Needed: the end stop for a coil spring in a toy robot's shoulder clutch. The spring presses a toothed dog along a square stem, and this part closes the stem's end and holds the spring back.

- Datum: the stem's end face. The stem is 4.6 mm square, with a pilot in its end for a 2.6 mm tapping screw whose head is 4.9 mm across.
- The spring is 9.2 mm outside, of 0.9 mm wire, and stands round the stem. Its end lies level with the stem's end face.
- It pushes with 15 N all the time, and with about 20 N as the clutch clicks.
- The spring must stay centred, clear of the stem.
- The assembly turns with the arm, indoors.
- 200,000 a year.

The spring never lets go, so the cap must not sag over the years. I make it a small dished washer in moulded acetal, with low stress.

Its floor is 1.5 mm thick and has a 2.8 mm hole for the screw. The spring pushes at a mean radius of 4.15 mm and the screw head holds at 2.45 mm. At 20 N that bends the floor to only about 6 MPa round the head. The floor sits on the stem's end face, so tightening the screw doesn't change the spring's length.

A rim 1 mm high surrounds the spring's last coil. Its inside is 9.6 mm, 0.2 mm clear all round, which centres the spring without gripping it. The outside is 11.6 mm, leaving a rim of 1 mm. The shape is round and open on one side, so the mould is simple.

The model, in OpenSCAD:

```openscad
// Spring cap.

$fn = 96;

THIN = 1.5;
CLEAR = 2.8;
SPRING_D = 9.2;

// A closed profile of [diameter, height], revolved about the z axis.
module ring(profile) {
    rotate_extrude()
        polygon([for (p = profile) [p[0] / 2, p[1]]]);
}

ring([
    [CLEAR, 0],
    [CLEAR, -THIN],
    [11.6, -THIN],
    [11.6, 1],
    [SPRING_D + 0.4, 1],
    [SPRING_D + 0.4, 0]
]);
```
